- Carries the last joint of a robot arm, which swings the hand. 40 a year.
- Datum: where the wrist's pitch axis (y) crosses the limb's centre line (z, toward the hand).
- Hand joint: axis along x at z = 90. Its 74 mm flange bears on a face at x = 10.5, with eight M3 screws on a 64 mm circle; its 58 mm body passes back through.
- Side plate: lies on a face at y = 37 and carries this part alone, by M4 screws at (x, z) = (−8.5, 46), (6, 46), (24, 46), (−8, 62), (5, 62).
- The forearm's end, 39.3 mm in radius, turns about the datum.
- Covers: inside radius 38.2 mm about the hand axis, and x within ±36. M3 screws along y at (−1.5, 84) on both sides and (−1.5, 55) on the far one.
- A cable holder needs two M3 threads at the back, at y = 2 and 22, z = 51.25.
- Load: 28 N m about any axis.

The block hangs from one side plate, so the spread of those five screws decides how firmly the hand is held. I mill it from solid 6061: the joint's seat has to be square to the side face, and both come out of one piece.

The main body is 24 mm deep and follows the joint, with a radius of 37 mm, 1.2 mm inside the cover. Round the 58 mm bore that leaves an 8 mm wall for the M3 threads. The foot stops at z = 41, 1.7 mm clear of the turning forearm.

One M4 screw lies 13.5 mm in front of the joint's face, where the body has ended. A small wing reaches out to it, under the joint's flange. It widens the screws' base along x from 14.5 to 32.5 mm, so 28 N m about z pulls 28 / 0.0325 = 860 N on them. Without the wing it would be 1,930 N. About x the wing doesn't help: the two rows of screws lie 16 mm apart, so 28 N m pulls 28 / 0.016 = 1,750 N on one row. On the row of two that is 875 N a screw, well under the 3,000 N or so that a tightened M4 clamps with.

The model, in build123d:

```python
"""Wrist block."""

import math
from collections import namedtuple
from build123d import *

WRIST = 90
PITCH = {2: 0.4, 2.5: 0.45, 3: 0.5, 4: 0.7, 5: 0.8, 6: 1}
X = Vector(1, 0, 0)
Y = Vector(0, 1, 0)
Gear = namedtuple("Gear", "size torques od flange pcd count m body depth out length bore shaft out_d out_pcd out_count out_m in_d in_pcd grams")
Motor = namedtuple("Motor", "torque od stack overhang gap_d bore rim lead grams")
Brake = namedtuple("Brake", "torque d bolts cap_r bore flats corners hub grams")  # cap_r: of the rear cap that carries it; the small one has a flange of its own
Module = namedtuple("Module", "name gear motor brake sleeve end rear_r tube disc disc_r window web rim_r rim_count rim_m lug_angle buffer")
SMALL = Module("Small", Gear(14, (10, 14, 36), 74, 7, 64, 8, 3, 54, 26, 19, 52.5, 14, 18, 45, 34, 8, 3, 27, 20.5, (483, 142, 74)),
               Motor(0.25, 50, 8, 4, 37, 30, 1.6, 2.8, (40, 43, 18)), Brake(0.2, 36, 0, 0, 21, 14.5, 16.2, 5, (62, 7)), 58, -49, 26.5, 12, 6, 35.5, 24.2, 1.4, 32.3, 6, 3, 0, 2)
HOUSING_FLANGE = 5


def disc_face(s):
    return s.gear.out + s.disc


SEAT = dict(base=134, shoulder=22, upper_arm=52, elbow=14, forearm=36, wrist=12, hand=15.5)
WRIST_BLOCK = 24
WRIST_LUG = 41
WRIST_WING = (30, 26, 52.5)
WRIST_BOLTS = (((-8.5, 46), (6, 46), (24, 46)), ((-8, 62), (5, 62)))  # x, z of the side plate's M4 screws, in two rows
WRIST_SCREWS = ((-1.5, 55, 45.5, 8), (-1.5, 84, 39, 6))
HOLDER_Y = 12
HOLDER = 10
HOLDER_WAYS = dict(motor=(-29, 47.5), brake=(-29, 55), sensor=(-21, 47.5), tool=(-21, 55))  # x, z


def polar(r, degrees):
    return r * math.cos(math.radians(degrees)), r * math.sin(math.radians(degrees))


def ring_of(r, count, start=0, u=0, v=0):
    return [(u + a, v + b) for a, b in (polar(r, start + 360 * k / count) for k in range(count))]


def outline(points, radius=0):
    """A face through (u, v) or (u, v, corner radius)."""
    face = Face(Wire.make_polygon([(p[0], p[1], 0) for p in points]))
    face = face if face.normal_at().Z > 0 else Face(Wire.make_polygon([(p[0], p[1], 0) for p in reversed(points)]))
    for p in points:
        if r := (p[2] if len(p) > 2 else radius):
            face = face.fillet_2d(r, [face.vertices().sort_by_distance((p[0], p[1], 0))[0]])
    return face


def oblong(u0, u1, v0, v1, radius=0):
    return outline([(u0, v0), (u1, v0), (u1, v1), (u0, v1)], radius)


def belt(*circles):
    """The face inside a belt laid anticlockwise round circles (u, v, r); r = 0 is a corner."""
    spans = []
    for (u0, v0, r0), (u1, v1, r1) in zip(circles, circles[1:] + circles[:1]):
        spans.append(math.degrees(math.atan2(v1 - v0, u1 - u0) - math.acos((r0 - r1) / math.hypot(u1 - u0, v1 - v0))))
    on = lambda c, a: Vector(c[0], c[1]) + Vector(polar(c[2], a))
    edges = []
    for k, c in enumerate(circles):
        a, b = spans[k - 1], spans[k]
        if c[2]:
            edges.append(Edge.make_three_point_arc(on(c, a), on(c, a + (b - a) % 360 / 2), on(c, b)))
        edges.append(Edge.make_line(on(c, b), on(circles[(k + 1) % len(circles)], b)))
    return Face(Wire(edges))


def disc(r, u=0, v=0):
    return Face(Wire.make_circle(r, Plane((u, v, 0))))


def along_x(face, x0, x1):
    """A face drawn in (y, z), extruded from x0 to x1."""
    return Solid.extrude(Plane.YZ.offset(x0) * face, (x1 - x0, 0, 0))


Drilling = namedtuple("Drilling", "at along d depth kind sink pitch")


def tapped(m, at, along, depth, through=False, pitch=0):
    return Drilling(Vector(at), along, m, depth, "tap through" if through else "tap", None, pitch or PITCH[m])


def drilled(builder, holes):
    """Cuts the holes, and keeps them and the blank with the piece for its programs."""
    blank, cutters = builder.part, []
    for h in holes:
        plane = Plane(h.at, z_dir=h.along)
        cutters.append(Solid.make_cylinder(h.d / 2, h.depth, plane))
        if h.kind == "tap":  # the tap drill goes three pitches further
            cutters.append(Solid.make_cylinder((h.d - h.pitch) / 2, h.depth + 3 * h.pitch, plane))
        if h.kind == "ream":
            cutters.append(Solid.make_cylinder(h.d / 2 - 0.05, h.depth + 0.8, plane))
        if h.kind == "countersink":
            cutters.append(Solid.make_cone(h.sink[0] / 2, 0, h.sink[0] / 2, plane))
        elif h.sink:
            cutters.append(Solid.make_cylinder(h.sink[0] / 2, h.sink[1], plane))
    piece = blank.cut(*cutters) if cutters else blank
    piece.blank, piece.holes = blank, holes
    return piece


def flange_bolts(s, start=0, u=0, v=0):
    return ring_of(s.gear.pcd / 2, s.gear.count, start, u, v)


WRIST_FACE = SEAT["wrist"] + disc_face(SMALL)
WRIST_SEAT = SEAT["hand"] - HOUSING_FLANGE
WRIST_BACK = WRIST_SEAT - WRIST_BLOCK


def holder_bolts():
    return [(HOLDER_Y + side * HOLDER, (HOLDER_WAYS["sensor"][1] + HOLDER_WAYS["tool"][1]) / 2) for side in (1, -1)]


with BuildPart() as block:
    with BuildSketch(Plane.YZ.offset(WRIST_SEAT)):
        add(belt((0, WRIST, WRIST_FACE), (2 - WRIST_FACE, WRIST_LUG + 2, 2), (WRIST_FACE, WRIST_LUG, 0)))
        add(disc(SMALL.sleeve / 2, 0, WRIST), mode=Mode.SUBTRACT)
    extrude(amount=-WRIST_BLOCK)
    add(along_x(oblong(WRIST_WING[1], WRIST_FACE, WRIST_LUG, WRIST_WING[2]), WRIST_SEAT, WRIST_WING[0]))
holes = [tapped(3, (WRIST_SEAT, u, v), -X, 11) for u, v in flange_bolts(SMALL, 0, 0, WRIST)]
holes += [tapped(4, (x, WRIST_FACE, z), -Y, WRIST_FACE - WRIST_WING[1], True) if x > WRIST_SEAT else tapped(4, (x, WRIST_FACE, z), -Y, depth) for row, depth in zip(WRIST_BOLTS, (9.2, 7)) for x, z in row]
holes += [tapped(3, (x, way * WRIST_FACE, z), Y * -way, 5) for (x, z, *_), way in ((WRIST_SCREWS[0], -1), (WRIST_SCREWS[1], -1), (WRIST_SCREWS[1], 1))]

result = drilled(block, holes + [tapped(3, (WRIST_BACK, y, z), X, 7) for y, z in holder_bolts()])
```
